Removable steel side panels on a machine cabinet need a support at their lower edge, two to a panel, so that one person can lean a panel out and lift it off after undoing two screws at its top. Measured inward from the panel's outer face, the frame tube's flat face lies at 22 mm, and the panel's 1.5 mm thick bottom flange ends at 19 mm. That flange has a slot for each support, 22 mm wide and open from 7.75 to 12.25 mm. Behind some supports, the tube's flat ends 2.5 mm above the panel's lower edge. The panel may be lifted 14 mm to free it. The heaviest panel weighs about 7 kg. The supports stay on the frame indoors, and 420 are needed a year.

The support must carry the flange from below and stop the panel's foot from moving out. A U of 1.5 mm DC01 does both: laser-cut, bent twice, welded to the tube along its inner bend, which even the lowest flats reach, and coated with the frame.

It is 13.5 mm across, so its outer leg stands 8.5 to 10 mm behind the panel's face, inside the slot. The slot runs on to 12.25 mm and so clears the bend's 1.5 mm inner radius; the flange can lie flat on the web. At 20 mm wide, the hook has 1 mm of play each side.

The legs are 12 mm high overall and rise 10.5 mm above the web, so a 14 mm lift frees the panel.

Each hook carries about 34 N. At the full 12 mm lever, the web sees 34 x 12 / (20 x 1.5² / 6) = 54 MPa, well below the steel's yield.

The part in CadQuery (millimetres):

```python
"""Panel hook. y runs into the cabinet, from 15.25 mm behind the panel's outer face; z runs up, from 1.5 mm below the panel's lower edge."""

import cadquery as cq

SHEET = 1.5
HOOK_WIDTH = 20
HOOK_REACH = 13.5
HOOK_RISE = 12

inside = (
    cq.Workplane("XY", origin=(0, 0, SHEET))
    .box(HOOK_WIDTH, HOOK_REACH - 2 * SHEET, HOOK_RISE - SHEET, centered=(True, True, False))
    .edges("|X and <Z")
    .fillet(SHEET)
)

result = (
    cq.Workplane("XY")
    .box(HOOK_WIDTH, HOOK_REACH, HOOK_RISE, centered=(True, True, False))
    .edges("|X and <Z")
    .fillet(2 * SHEET)
    .cut(inside)
)
```
